- Carries milk powder round a flat hopper floor to an outlet, in even helpings.
- Datum: rotor axis and the floor's top face.
- Outlet in the floor: 35 bore, centred at radius 92. A fixed tongue covers it, its underside 9 above the floor.
- Carrier: a sweep arm 40 wide with two opposite feet, 3 thick, 1.5 above the floor, from radius 60 to 108. Inside radius 60 it rises steeply. From 80 outward each foot's leading edge slants back, to the arm's centreline at the tip.
- A bearing collar of radius 44 stands in the middle. Screw heads on the floor start at radius 127.
- Turns at 27 rpm; the drive gives 17 N m and peaks at 30.
- 60 to 80 g within 10 s, at 0.6 kg/l.
- Food contact. 800 a year.

80 g in 10 s at 0.6 kg/l is 13.3 cm³/s, or about 30 cm³ a turn. Open pockets between fingers, 3.04 deep and from radius 74 to 108, hold about 37 cm³ and cross all but the outer 1.5 of the outlet.

There are seven fingers on each side of the arm, 20° apart, so the helpings are small and the dose can stop finely. Each is 10 wide. If one jams at the 30 N m peak, its tip takes 278 N and its root 278 × 34 / 50.7 mm³ = 186 MPa, which 304 just stands.

The star lies level with the arm's feet, in notches 40.3 wide, and ears beside them take the welds. Its 96 bore clears the collar by 4, and the ring runs unbroken under the rising arm. All of it is one flat laser-cut piece without a bend, tumbled to take off burrs.

CAD program (FreeCAD, mm):

```python
"""Dosing star. z = 0 is the underside of the hopper's floor, 3.5 below its top face."""

import FreeCAD as App
import Part
from FreeCAD import Vector

PLATE = 3.04
BOWL_WALL = 3.5
ARM_WIDTH = 40
SWEEP_R = 108
SWEEP_Z, RAKE_X = BOWL_WALL + 1.5, 80
STAR_BORE, STAR_ROOT, STAR_FINGER, STAR_FINGERS, STAR_PITCH = 96, 148, 10, 7, 20  # fingers on each side of the sweep arm, and degrees between them
STAR_NOTCH_X, STAR_EAR = 57, 8


def rounded_plate(length, width, radius):
    box = Part.makeBox(length, width, PLATE, Vector(-length / 2, -width / 2, SWEEP_Z))
    return box.makeFillet(radius, [e for e in box.Edges if e.BoundBox.ZLength > PLATE / 2])


origin, z_axis = Vector(0, 0, 0), Vector(0, 0, 1)
base = Vector(0, 0, SWEEP_Z)

fan = STAR_PITCH * (STAR_FINGERS - 1)
finger = rounded_plate(2 * SWEEP_R, STAR_FINGER, 2)
fingers = [finger.rotated(origin, z_axis, 90 - fan / 2 + i * STAR_PITCH) for i in range(STAR_FINGERS)]
root = Part.makeCylinder(STAR_ROOT / 2, PLATE, base)
ears = rounded_plate(2 * RAKE_X, ARM_WIDTH + 2 * STAR_EAR, 2)
star = root.multiFuse(fingers + [ears]).removeSplitter()

bore = Part.makeCylinder(STAR_BORE / 2, PLATE, base)
notch_width = ARM_WIDTH + 0.3
notch = Part.makeBox(SWEEP_R, notch_width, PLATE, Vector(STAR_NOTCH_X, -notch_width / 2, SWEEP_Z))
for tool in (bore, notch, notch.rotated(origin, z_axis, 180)):
    star = star.cut(tool)

result = star.removeSplitter()
Part.show(result)
```
